Sheath fluid, cleaners and waste enter and leave our instrument through one plug-in hose harness. This part holds the ten sleeves it plugs into. Datum: centre of the sleeve circle, on the inner face of the instrument's 2 mm rear wall; z points outward, y up.

- Wall: 48 mm hole, M4 studs at x ±36 pointing inward.
- Sleeves: on a 32.4 mm circle, 30° apart, with the gap at the top. Each is pressed in from outside. Its shank is 5.1 mm, its head, 8 mm across, seats at z 3, and a springy 5.4 mm ring must come free 11.2 mm behind the head.
- Harness: its key needs a way 12 mm wide from the centre upward. Its sliding tab locks under the head of an M4 shoulder screw at the centre, and needs 20 mm of width down to z −5.
- Plugging in takes up to 50 N.

Dilute bleach and detergent may drip on it. We need 400 a year.

Drips of bleach rule out bare aluminium, and 400 a year would hardly pay for a mould, so the body is milled from PVC.

An 8 mm plate lies behind the wall on the two studs, and a 46 mm boss, 3 mm high, fills the wall's hole with 1 mm to spare all round. Plugging in pushes the plate off the wall and bends it between the studs. With about 29 mm of full-thickness width left beside the recess and a sleeve hole, the stress is 50 × 72/4 / (29 × 8²/6) = 3 MPa, little for PVC.

The sleeve holes are 5.0 mm, so the 5.1 mm shanks grip. They are 11 mm long, which lets each ring spring out 0.2 mm behind the plate. A 6 mm countersink squeezes the ring on its way in. Webs of 3.4 mm remain between holes.

The 20 mm recess leaves a 3 mm floor for the latch screw. The keyway's inner end falls inside this recess, so the cutter meets no sharp inside corner.

CAD program (build123d, mm):

```python
"""Coupler body."""

from math import cos, radians, sin
from build123d import *

CLEAR = {2.5: 2.9, 3: 3.4, 4: 4.5, 5: 5.5}
CLOSE = 4.3
SLEEVE_R, SLEEVE_ANGLES, COUPLER_PITCH, COUPLER_T, BOSS = 16.2, range(-135, 136, 30), 72, 8, 3  # four sleeves carry liquid, six are spare
RECESS, SLEEVE_SINK = (20, 8), 6  # the sliding tab of the harness locks under the head of a stud in the recess
SLEEVES = [(SLEEVE_R * sin(radians(a)), -SLEEVE_R * cos(radians(a))) for a in SLEEVE_ANGLES]
BELOW = (Align.CENTER, Align.CENTER, Align.MAX)
CUT = Mode.SUBTRACT


def grid(centre, dx, dy=0):
    """Two or four points about a centre."""
    return [(centre[0] + x, centre[1] + y) for x in sorted({-dx / 2, dx / 2}) for y in sorted({-dy / 2, dy / 2})]


def holes(points, d):
    """Round holes in the open sketch."""
    with Locations(points):
        Circle(d / 2, mode=CUT)


def bores(places, d, depth):
    """Holes in the open part, each down from a place on its surface."""
    with Locations(places):
        Cylinder(d / 2, depth, align=BELOW, mode=CUT)


def sinks(places, d):
    """Countersinks of 90 degrees in the open part."""
    with Locations(places):
        Cone(0, d / 2, d / 2, align=BELOW, mode=CUT)


with BuildPart() as body:
    with BuildSketch():
        SlotOverall(COUPLER_PITCH + 16, 54)
        holes(grid((0, 0), COUPLER_PITCH), CLEAR[4])
    extrude(amount=-COUPLER_T)
    with BuildSketch():
        Circle(23)
        Rectangle(12, 30, align=(Align.CENTER, Align.MIN), mode=CUT)  # keyway for the harness
    extrude(amount=BOSS)
    bores(Pos(0, 0, BOSS), *RECESS)
    bores(Pos(0, 0, BOSS), CLOSE, BOSS + COUPLER_T)
    bores([Pos(x, y, BOSS) for x, y in SLEEVES], 5, BOSS + COUPLER_T)
    sinks([Pos(x, y, BOSS) for x, y in SLEEVES], SLEEVE_SINK)

result = body.part
```
